The bracket hangs a server's slide on the left front post of a 19-inch rack, by hand and without tools. Lengths run back from the post's inner face, heights from its middle hole, widths from the server's side, in mm.

- Post: 9.5 square holes at heights 0 and ±15.875, width 18; sheet 1.5 to 2.5.
- Slide: fixed member 35 high, back at width 11, starting at 21, M4 threads at 54 and 142, spare holes at 75 (oblong, 10 × 4.5) and 165 (round, 4.5) that the bracket repeats. Its moving member passes at widths up to 7.2.
- A sprung plunger, nose 8.7 square and rim 12 square, goes through the middle hole and blocks lifting. Its housing stands at width 10 on two 2.5 rivets, at length 7.2 and heights ±12.8.
- Load: 268 N down, and people lean on the server sideways.
- Height: between −22.2 and +22.2 behind the post, also while it is lifted on or off. In front of the post, the panel below begins at −22.6.
- 50,000 a year.

Hanging without tools calls for hooks, and the plunger already stops them lifting off. Two hooks, 7.5 mm wide, rest on the lower edges of the outer holes, and their tips hang 1.9 mm down in front of the sheet. On a 2.5 post they bear on the sheet's front edge, 3.25 mm from the middle of the flange, and each takes 134 N × 3.25 mm / 2.8 mm³ = 155 MPa.

The flange reaches from −22 to +20, so lifting by 1.9 mm still leaves it inside the limit. The lower hook's tip hangs to −22.5, just clear of the panel below.

The piece is 1.5 mm S355 from a progressive die, zinc plated. A sleeve wraps the slide with 0.3 mm of play at its sides and runs back to 220. One screw hole is round and the other oblong, which takes up tolerance.

In front of the sleeve the sheet steps 2.5 mm towards the server. Without that step the plunger's rim, which starts at width 12, would foul the web at 11 to 12.5. The neck at the step is a bare strip 33 mm wide with no side walls, and is the weak place when someone leans on the server.

The part in CadQuery (millimetres):

```python
"""Left front bracket, lying on the server's side: x is the height, y the length and z the width."""

import cadquery as cq
from math import copysign, cos, radians, sin

SLIDE_H = 11
POST_HOLE, POST_PITCH, POST_Z = 9.5, 15.875, 18
BRACKET_T = 1.5
BEND_R = 1.2
CORNER_R = 1.5
FRONT_L = 220
FLANGE_LOW, FLANGE_HIGH, FLANGE_TOP = -22, 20, 27  # it stays in its unit of 44.45, also while it is lifted off its hooks
BASE_Z, BASE_L, JOGGLE, NECK_W, SLEEVE_Y, SLEEVE_GAP, SLEEVE_SLOPE, SLEEVE_R = 8.5, 14, 45, 33, 20.5, 0.3, 70, 2.5
HOOK_W, HOOK_NECK, HOOK_ANGLE, HOOK_TIP, HOOK_R, HOOK_FLAT = 7.5, 0.8, 60, 1.5, 1, 7  # for post sheet to 2.5; the tip hangs 1.9 down in front of it
HOOK_ROOTS = [row * POST_PITCH - POST_HOLE / 2 + BRACKET_T + BEND_R for row in (-1, 1)]  # each hook lies on the lower edge of its hole
RELIEF_W, RELIEFS = 1.5, (6, 1.5)
OBLONG_Y, OBLONG_L, HOLE_Y, HOLE_D = 75, 10, 165, 4.5
SCREW_D = 4
FRONT_SCREWS = (54, 142)
RIVET_X = 12.8
RIVET_Y = 7.2
RIVET_HOLE = 2.6
PLUNGER_R = 0.6
PLUNGER_HOLE = 9
MEMBER_T = 1.2
BALL_D, BALL_X, BALL_Z, RACE_R, PRELOAD = 4, 14.3, 4.8, 2.05, 0.01  # the preload is set by the choice of the balls' gauge


def channel(t, r, slope, race_r, wrap, lip, height):
    """Half a channel whose second bend lies round a row of balls: outside it for a positive wrap, inside it for a negative one."""
    shift = RACE_R - BALL_D / 2 + PRELOAD
    centre, step = (BALL_X - shift, race_r - r) if wrap > 0 else (BALL_X + shift, -(race_r + r + t))
    a = radians(slope)
    flank = (height - t - r - step * cos(a)) / sin(a)
    return [(centre - flank * cos(a) + step * sin(a), slope, r), (flank, wrap, race_r), (lip, 0, 0)]


def joggle(t, r, rise):
    """The straight between two opposite bends that step a sheet by rise, and the length that the step takes."""
    a = radians(JOGGLE)
    straight = (rise - (2 * r + t) * (1 - cos(a))) / sin(a)
    return straight, (2 * r + t) * sin(a) + straight * cos(a)


SLEEVE_STEPS = channel(BRACKET_T, SLEEVE_R, SLEEVE_SLOPE, RACE_R + MEMBER_T + SLEEVE_GAP, 40, 1.6, SLIDE_H + BRACKET_T - BALL_Z)
FLANGE_STEPS = [(BASE_L - BRACKET_T - BEND_R, 90, BEND_R), (FLANGE_TOP - BASE_Z - BRACKET_T - BEND_R, 0, 0)]
NECK_RAMP, NECK_RUN = joggle(BRACKET_T, BEND_R, SLIDE_H - BASE_Z)
NECK_STEPS = [(0, JOGGLE, BEND_R), (NECK_RAMP, -JOGGLE, BEND_R)]
HOOK_STEPS = [(0, 90, BEND_R), (HOOK_NECK, -HOOK_ANGLE, BEND_R), (HOOK_TIP, 0, 0)]
SPARE_HOLES = [(OBLONG_Y, OBLONG_L, HOLE_D), (HOLE_Y, HOLE_D, HOLE_D)]
FRONT_HOLES = [(FRONT_SCREWS[0] - SCREW_D / 2, OBLONG_L, HOLE_D), (FRONT_SCREWS[1], HOLE_D, HOLE_D), *SPARE_HOLES]


def leftward(heading):
    """The unit vector square to a heading, on its left."""
    a = radians(heading)
    return cq.Vector(-sin(a), cos(a), 0)


def strip(t, steps):
    """The section of a bent sheet whose middle plane leaves the origin along x; a positive bend turns toward y."""
    section = cq.Sketch()
    sides = (-t / 2, t / 2)
    at, heading = cq.Vector(0, 0, 0), 0
    section.segment(*(at + leftward(heading) * side for side in sides))
    for straight, angle, radius in steps:
        if straight:
            end = at + leftward(heading - 90) * straight
            for side in sides:
                section.segment(at + leftward(heading) * side, end + leftward(heading) * side)
            at = end
        if angle:
            r = copysign(radius + t / 2, angle)
            centre = at + leftward(heading) * r
            for side in sides:
                section.arc(*(centre + leftward(heading + turn) * (side - r) for turn in (0, angle / 2, angle)))
            heading += angle
            at = centre - leftward(heading) * r
    section.segment(*(at + leftward(heading) * side for side in sides))
    return section.assemble()


def across(y, z):
    """The plane of a section that is extruded rearward, with its positive bends turning down."""
    return cq.Plane(origin=(0, y, z), xDir=(1, 0, 0), normal=(0, 1, 0))


def along(y, z, way=1):
    """The plane of a section on the centre line that runs rearward or forward, with its positive bends turning up."""
    return cq.Plane(origin=(0, y, z), xDir=(0, way, 0), normal=(way, 0, 0))


length = FRONT_L
holes = FRONT_HOLES

t, web_y = BRACKET_T, BASE_L + NECK_RUN

flange = (
    cq.Workplane(along(BASE_L, BASE_Z + t / 2, -1))
    .workplane(offset=-FLANGE_HIGH)
    .placeSketch(strip(t, FLANGE_STEPS))
    .extrude(FLANGE_HIGH - FLANGE_LOW)
    .edges("(|Y and >Z) or (|Z and >Y)")
    .fillet(CORNER_R)
)

neck = (
    cq.Workplane(along(BASE_L, BASE_Z + t / 2))
    .placeSketch(strip(t, NECK_STEPS))
    .extrude(NECK_W / 2, both=True)
)

web = SLEEVE_STEPS[0][0]
taper = (
    cq.Workplane("XY", origin=(0, 0, SLIDE_H))
    .polyline([(-NECK_W / 2, web_y), (NECK_W / 2, web_y), (web, SLEEVE_Y), (-web, SLEEVE_Y)])
    .close()
    .extrude(t)
)

sleeve = (
    cq.Workplane(across(SLEEVE_Y, SLIDE_H + t / 2))
    .placeSketch(strip(t, SLEEVE_STEPS))
    .extrude(length - SLEEVE_Y)
    .mirror("YZ", union=True)
)

part = flange.union(neck).union(taper).union(sleeve)

for y, hole_l, w in holes:
    hole = cq.Workplane("XY", origin=(0, y, BASE_Z))
    hole = hole.slot2D(hole_l, w, 90) if hole_l > w else hole.circle(w / 2)
    part = part.cut(hole.extrude(SLIDE_H))

rivets = (
    cq.Workplane("XY", origin=(0, 0, BASE_Z))
    .pushPoints([(-RIVET_X, RIVET_Y), (RIVET_X, RIVET_Y)])
    .circle(RIVET_HOLE / 2)
    .extrude(SLIDE_H)
)
part = part.cut(rivets)

# the plunger's hole, and the openings that the hooks are cut from
plunger = (
    cq.Workplane(across(0, POST_Z))
    .rect(PLUNGER_HOLE, PLUNGER_HOLE)
    .extrude(t)
    .edges("|Y")
    .fillet(PLUNGER_R)
)
part = part.cut(plunger)

for root, relief in zip(HOOK_ROOTS, RELIEFS):
    relief_x, relief_y = (HOOK_FLAT - relief) / 2, (HOOK_W + RELIEF_W) / 2
    opening = (
        cq.Sketch()
        .rect(HOOK_FLAT, HOOK_W)
        .vertices("<X")
        .fillet(HOOK_R)
        .reset()
        .push([(relief_x, -relief_y), (relief_x, relief_y)])
        .slot(relief, RELIEF_W)
        .reset()
        .clean()
    )
    part = part.cut(
        cq.Workplane(across(0, POST_Z)).center(root - HOOK_FLAT / 2, 0).placeSketch(opening).extrude(t)
    )

tip_edge = cq.Vector(cos(radians(HOOK_ANGLE)), -sin(radians(HOOK_ANGLE)), 0)
for root in HOOK_ROOTS:
    hook = (
        cq.Workplane(cq.Plane(origin=(root, t / 2, POST_Z), xDir=(-1, 0, 0), normal=(0, 0, 1)))
        .placeSketch(strip(t, HOOK_STEPS))
        .extrude(HOOK_W / 2, both=True)
        .edges(cq.selectors.ParallelDirSelector(tip_edge))
        .fillet(HOOK_R)
    )
    part = part.union(hook)

result = part
```
